A thin aluminium dial, 0.6 mm, has to be clamped on the bush at the middle of a pressure gauge, and to come off again for repair. The bush has an M5 × 0.5 thread that stands 2.1 mm proud of the dial's face; the thread runs out right at that face. Behind the dial is a 9 mm collar.

The pointer is fitted afterwards. Its round boss is 8.5 mm across and its hub, outside the bush, comes down to 3 mm above the dial, turning through most of a circle, so nothing may touch it. Seen through the glass, the fastening should disappear under that boss. The only load is the clamping itself, done with a small spanner. Indoors, behind glass. Quantity: 200,000 a year.

What limits this part is the pointer above it. A standard M5 nut has the wrong pitch and is 8 mm across its flats, so its corners would show past the 8.5 mm boss. I make a ring 8 mm across and 1.8 mm high, which leaves 1.2 mm below the hub. Painted black, it disappears in the boss's shadow.

Two flats, 7 mm apart, take the spanner and leave 1 mm of wall beside the thread. The side facing the dial is countersunk to 5.6 mm, so that the nut passes the thread's run-out and clamps the dial instead of jamming. That leaves 1.5 mm of thread, three turns, plenty for holding a light plate.

The blank is a plain short disc, so it is cold-headed from brass wire, trimmed to its flats, pierced and tapped.

The part in FreeCAD (millimetres):

```python
"""Dial nut. A thin ring nut with two flats, under the pointer's boss; its countersink clears the thread's run-out."""

import math

import FreeCAD as App
import Part
from FreeCAD import Vector

BUSH_D = 5
RING_D = 8
RING_FLATS = 7
RING_T = 1.8
RING_SINK = 5.6

# Ring outline: two arcs joined by the flats
r = RING_D / 2
y = RING_FLATS / 2
x = math.sqrt(r**2 - y**2)
outline = Part.Wire([
    Part.Arc(Vector(x, -y, 0), Vector(r, 0, 0), Vector(x, y, 0)).toShape(),
    Part.LineSegment(Vector(x, y, 0), Vector(-x, y, 0)).toShape(),
    Part.Arc(Vector(-x, y, 0), Vector(-r, 0, 0), Vector(-x, -y, 0)).toShape(),
    Part.LineSegment(Vector(-x, -y, 0), Vector(x, -y, 0)).toShape(),
])
nut = Part.Face(outline).extrude(Vector(0, 0, RING_T))

# Through hole with a 90 degree countersink in the underside
nut = nut.cut(Part.makeCylinder(BUSH_D / 2, RING_T + 2, Vector(0, 0, -1)))
nut = nut.cut(Part.makeCone(RING_SINK / 2, BUSH_D / 2, (RING_SINK - BUSH_D) / 2))

result = nut
Part.show(result)
```
